Needed: the small, fast shaft that takes drive from a belt pulley, through the hollow wrist axle of a robot, to a mitre gear inside the wrist. 1,500 a year.

Along the shaft, in mm from the wrist's centre:
- mitre gear: 8 bore, from 10 to its hub's back at 23.5; the shaft of its mating gear comes in at a right angle, and ends 11 from the centre;
- ball bearings, 8 bore: 24 to 29 and 49.5 to 54.5, inner rings tight;
- lip seal for a 10 shaft: 44.5 to 48.5; before it, from 30 on, the shaft passes a 14 bore;
- belt pulley: 8 bore, from 55 to 71. The cover's inside is at 72.

Pulley and gear both have keyways for a 3 × 3 × 10 key that stands 1.2 out of the shaft, and set screws that press on it.

Torque is 0.66 N m at peak, reversing, at up to 5,200 rpm. The belt loads the pulley with about 100 N, centred at 66.

Bending, not torque, loads this shaft. The belt pulls 14 mm outside the nearer bearing's middle: 100 × 14 = 1.4 N m, or about 28 MPa in a plain 8 mm section. Even allowing double for the keyway, that is modest for hardened shaft steel. The torque adds under 10 MPa.

I turn it 60 mm long, from 11 to 71 mm, so it ends flush with the pulley and 1 mm short of the cover.

The middle, from 29 to 49.5 mm, is 10 mm thick. It gives the seal its track, and its two ends are the shoulders that set the bearings' places.

Both outer lengths are ground to 8.004 mm, which holds the inner rings tight at this speed. Pulley and gear go on over the same size.

The two keyways, 3 mm wide, start at 12.5 and 56 mm. They lie on the same side, so both are milled in one clamping.

The model, in CadQuery:

```python
"""Cross shaft."""

import cadquery as cq

LEAD_IN = 0.6  # chamfer on seats and spigots

K5 = {8: 0.004, 55: 0.008}  # on a bearing's journal; its outer ring slides in H7
KEY, KEY_LONG, KEY_OUT = 3, 10, 1.2  # ISO 773, the size that the small motors' shafts come with, in all pulleys and mitre gears; it stands so far out of its shaft

SMALL_SHAFT = 21
PULLEY_GAP = 5
PULLEY_KEY = 1  # from the hub's end
MITRE_MOUNT = 23.5
MITRE_KEY = 12.5
BELT_FLOOR = 50
SHAFT_BEARING = (8, 16, 5)
CROSS_SEAL = (10, SHAFT_BEARING[1], 4)
CROSS_SHAFT_FROM, CROSS_SHAFT_TO = 11, BELT_FLOOR + SMALL_SHAFT

INNER_BEARING, OUTER_BEARING = MITRE_MOUNT + 0.5, BELT_FLOOR + PULLEY_GAP - 0.5  # their flanged faces
SHAFT_MIDDLE = (INNER_BEARING + SHAFT_BEARING[2], OUTER_BEARING - SHAFT_BEARING[2])  # between the two bearings
JOURNAL_D = SHAFT_BEARING[0] + K5[SHAFT_BEARING[0]]
CROSS_SHAFT_KEYS = (MITRE_KEY, BELT_FLOOR + PULLEY_GAP + PULLEY_KEY)

middle = (
    cq.Workplane("XY", origin=(0, 0, SHAFT_MIDDLE[0]))
    .circle(CROSS_SEAL[0] / 2)
    .extrude(SHAFT_MIDDLE[1] - SHAFT_MIDDLE[0])
    .faces("<Z or >Z")
    .edges()
    .chamfer(0.3)
)

shaft = (
    cq.Workplane("XY", origin=(0, 0, CROSS_SHAFT_FROM))
    .circle(JOURNAL_D / 2)
    .extrude(CROSS_SHAFT_TO - CROSS_SHAFT_FROM)
    .faces("<Z or >Z")
    .edges()
    .chamfer(LEAD_IN)
    .union(middle)
)

# On the shaft's +x, for the small key.
keyways = (
    cq.Workplane("YZ", origin=(SHAFT_BEARING[0] / 2 + KEY_OUT - KEY, 0, 0))
    .pushPoints([(0, start + KEY_LONG / 2) for start in CROSS_SHAFT_KEYS])
    .slot2D(KEY_LONG, KEY, 90)
    .extrude(KEY - KEY_OUT + 0.2)
)

result = shaft.cut(keyways)
```
